The deck of a measuring machine is 2 mm steel sheet with a glass opening in the middle and a long slot on either side, so the land between them is floppy. This part stiffens that land from below, front to back. From the deck's centre line, fixed parts leave it the space from 339 to 369 mm, and moving parts pass 69 mm under the sheet. Three cross bars end against its inner face at 340 mm. Lugs that hold the deck up begin 725 mm from the middle toward front and rear, centred 357 mm from the centre line at one end and 427 mm at the other. A hand leaning halfway along with 100 N must not push the sheet down 1 mm, or it touches the strip that closes the slot. Two per machine make 120 a year.

A 40 × 20 mm tube with 3 mm walls, on edge, fits the space and comes straight off the saw. It spans from 340 to 360 mm, so 9 mm remains on the slot side and 29 mm below.

Taken as resting on its ends, it bends under 100 N by 100 × 1,440³ / (48 × 206,000 × 54,000) = 0.56 mm, which keeps the sheet off the strip.

A solid 40 × 10 mm bar would be about as stiff in height. But it weighs nearly a third more and is much softer sideways, where weld shrinkage pulls. S235 tube welds to the sheet without special care.

The length of 1,440 mm stops 5 mm short of the lug in line with it. The other lug sits 47 mm to the side, still a short way for the load to go through the sheet. There are no holes.

The part in FreeCAD (millimetres):

```python
"""Deck rib. The origin is the middle of the tube, 350 mm from the deck's centre line and 20 mm under the sheet; Y runs front to back."""

import FreeCAD as App
import Part
from FreeCAD import Vector

RIB_WIDTH = 20
RIB_HEIGHT = 40
RIB_WALL = 3
RIB_CORNER = 5
RIB_LENGTH = 1440


def rounded_bar(width, height, corner, length):
    bar = Part.makeBox(width, length, height, Vector(-width / 2, -length / 2, -height / 2))
    long_edges = [e for e in bar.Edges if abs(e.BoundBox.YLength - length) < 0.01]
    return bar.makeFillet(corner, long_edges)


def box_tube(width, height, length, wall, corner):
    outside = rounded_bar(width, height, corner, length)
    inside = rounded_bar(width - 2 * wall, height - 2 * wall, corner - wall, length)
    return outside.cut(inside)


rib = box_tube(RIB_WIDTH, RIB_HEIGHT, RIB_LENGTH, RIB_WALL, RIB_CORNER)

result = rib
Part.show(result)
```
